- Cover under the right half of a roller deck. It keeps dirt and dropped parts out of the drives below, and is taken out for service.
- Datum: deck centre, on top of the supports (z = 0), x to the right, front toward -y.
- Supports: a centre bar from x = -20 to 20, shared with the left cover, and a side member from x = 520 to 580. Another cover begins at x = 545. Both supports end at y = ±890.
- M4 threads wait at x = 9 and 533, at y = 0, ±425 and ±850. The frame is welded steel, so they may be 1 mm out lengthwise.
- Rollers pass 6 mm above the supports and sag up to 2 mm.
- A gearbox, 80 wide, and its bracket, 96 wide, stand up through the front edge at x = 219, and reach back to y = -859.
- 60 a year, indoors.

Only 6 mm is free under the rollers, and they sag by 2, so the cover has to be flat and thin with low screw heads. I use one laser-cut sheet, 542 x 1,772 x 2 mm, with no bends.

Aluminium 5052 keeps it to about 5 kg. Steel of the same thickness would weigh 15 kg, awkward to lift out from between deck beams.

The edges stop at x = 1 and x = 543, which leaves 2 mm to each neighbouring cover if the left one does the same. The two middle screws sit in round 4.5 mm holes and place the sheet. The other eight have slots 6.5 long, in which an M4 screw has 1.25 mm each way: 1 mm for the welded frame, and the rest for the aluminium's growth, which over 850 mm is 0.2 mm more than the steel's for 20 degrees of warming.

The notch has two steps. It is 106 wide for the first 13 mm, round the bracket, which ends 8 mm behind the cover's front edge, and then 90 wide round the gearbox, to a depth of 32 mm. This leaves 5 mm beside the bracket, beside the gearbox and behind its screws: enough for the welded frame, and for the 2 mm that the gearbox shifts each way to set its chains. A plain notch 140 wide would leave a hole of at least 22 x 32 mm on each side, through which a dropped screw or nut falls into the drives. At 106 mm all the way it would leave 5 mm beside the bracket, but still 13 mm beside the gearbox.

A nut on edge or a washer slips through 5 mm too, and between the screw heads 11 mm stay open behind the gearbox's flange. So a 1 mm rubber sheet must be glued under the notch before the cover goes in, cut out to lie against bracket and gearbox. Under a notch 140 wide it would hang free over 22 to 30 mm, and give way under a dropped screw. The model doesn't have this rubber sheet yet, only the open notch.

CAD program (build123d, mm):

```python
"""Right pan."""

from build123d import *

ROLLERS = 9
CHAIN_PITCH = 12.7
DECK_RUN = 11.5
ROLLER_PITCH = DECK_RUN * CHAIN_PITCH
ROLLER_X = [(k - ROLLERS // 2) * ROLLER_PITCH for k in range(ROLLERS)]
FIRST_DRIVEN = 5  # the motor hangs between this roller and the next
DRIVE_X = ROLLER_X[FIRST_DRIVEN] + ROLLER_PITCH / 2
PAN_T = 2
PAN_X = (1, 543)
PAN_Y = 886
PAN_NOTCH = ((106, 13), (90, 32))  # width and depth, round the bracket and round the gearbox; the gaps need rubber glued underneath, which isn't modelled yet
PAN_SCREW_X, PAN_SCREW_Y = (9, 533), [425 * k for k in range(-2, 3)]
PAN_SLOT = 6.5  # the two middle screws place a pan, and the others stand in lengthwise slots
FREE = {3: 3.4, 4: 4.5, 5: 5.5, 6: 6.6, 8: 9, 10: 11, 12: 13.5}
PAN_SCREWS = [(x, y) for x in PAN_SCREW_X for y in PAN_SCREW_Y]
notched = True

with BuildPart() as pan:
    with BuildSketch():
        with Locations((PAN_X[0], 0)):
            RectangleRounded(PAN_X[1] - PAN_X[0], 2 * PAN_Y, 3, align=(Align.MIN, Align.CENTER))
        with Locations(*((x, y) for x, y in PAN_SCREWS if y == 0)):
            Circle(FREE[4] / 2, mode=Mode.SUBTRACT)
        with Locations(*((x, y) for x, y in PAN_SCREWS if y != 0)):
            SlotOverall(PAN_SLOT, FREE[4], rotation=90, mode=Mode.SUBTRACT)
        if notched:  # round the roller gearbox and its bracket
            with Locations((DRIVE_X, -PAN_Y)):
                for width, depth in PAN_NOTCH:
                    RectangleRounded(width, 2 * depth, 5, mode=Mode.SUBTRACT)
    extrude(amount=PAN_T)

result = pan.part
```
